A robot arm has to stand on a vehicle's 8 mm aluminium deck, but its foot and the frame below don't share a bolt pattern. From the arm's axis, the foot has four 9 mm holes on a 132 mm circle at 45°, in a flange 11 mm thick under the heads, and is located by two 6 mm dowels on the same circle, fore and aft. Under the deck and a 4 mm sheet lie steel bars with M8 threads on a 170 × 190 mm rectangle, the longer side fore and aft. Tilting moments reach 175 N·m. Fixtures on the deck leave 190 mm to either side and 130 mm to the rear; hands will touch the part. Make 200 a year.

The part translates one bolt pattern into another, and its thickness comes from the threads. M8 × 25 screws through the 11 mm flange leave 14 mm, so a 15 mm plate of 6061-T6 gives 1.75 diameters of thread in aluminium. The tilting moment pulls each foot bolt with only 175 / (2 × 0.093) = 940 N.

The plate measures 218 × 238 mm, which leaves 24 mm from the frame bolts to each edge. Their heads sink into 15 mm counterbores, 8.5 mm deep, and nothing stands up beside the foot.

Both faces are milled, since the arm's accuracy starts here. Outline, counterbores and the two dowel holes, reamed 10 mm deep, are cut in one set-up, so the dowels are true to each other. Outer edges and counterbore mouths are broken by 0.3 mm for the hands.

The model, in FreeCAD:

```python
"""Arm plate."""

import math
import FreeCAD as App
import Part
from FreeCAD import Vector

EDGE_BREAK = 0.3  # of milled and cut edges that a hand meets
CLEAR = {3: 3.4, 4: 4.5, 5: 5.5, 6: 6.6, 8: 9}
COUNTERBORE = {3: 6, 4: 8, 5: 10, 6: 11, 8: 15}
DOWN = Vector(0, 0, -1)
FOOT_BOLT_R = 66
FOOT_DOWEL_R = 66
FOOT_DOWEL = 6
ARM_PLATE = (218, 238, 15)
ARM_BOLTS = (170, 190)


def polar(r, angle):
    return r * math.cos(math.radians(angle)), r * math.sin(math.radians(angle))


def around(r, count, first=0):
    return [polar(r, first + 360 * k / count) for k in range(count)]


def corners(w, h):
    return [(x * w / 2, y * h / 2) for x, y in ((1, 1), (-1, 1), (-1, -1), (1, -1))]


def holes(points, z, d, depth):
    """Cylinders from 1 mm above z down to the depth below it."""
    return [Part.makeCylinder(d / 2, depth + 1, Vector(x, y, z + 1), DOWN) for x, y in points]


def reamed_holes(points, z, d, depth):
    """A blind reamed hole is drilled 1 mm further."""
    core, deep = (d - 0.2) / 2, depth + 1
    tips = [Part.makeCone(core, 0, core * math.tan(math.radians(31)), Vector(x, y, z - deep), DOWN) for x, y in points]
    return holes(points, z, d, depth) + holes(points, z, 2 * core, deep) + tips


def arm_plate_holes():
    t = ARM_PLATE[2]
    foot = holes(around(FOOT_BOLT_R, 4, 45), t, 8, t + 1) + reamed_holes(around(FOOT_DOWEL_R, 2, 90), t, FOOT_DOWEL, 10)
    bolts = corners(*ARM_BOLTS)
    return foot + holes(bolts, t, CLEAR[8], t + 1) + holes(bolts, t, COUNTERBORE[8], 8.5)


width, height, t = ARM_PLATE
plate = Part.makeBox(width, height, t, Vector(-width / 2, -height / 2, 0))
plate = plate.makeFillet(4, [e for e in plate.Edges if e.BoundBox.ZLength > t / 2])
plate = plate.makeChamfer(EDGE_BREAK, [e for e in plate.Edges if e.BoundBox.ZLength < 0.01])
plate = plate.cut(arm_plate_holes())
mouths = [e for e in plate.Edges if isinstance(e.Curve, Part.Circle) and abs(e.CenterOfMass.z - t) < 0.01]
plate = plate.makeChamfer(EDGE_BREAK, [e for e in mouths if math.isclose(2 * e.Curve.Radius, COUNTERBORE[8])])

result = plate
Part.show(result)
```
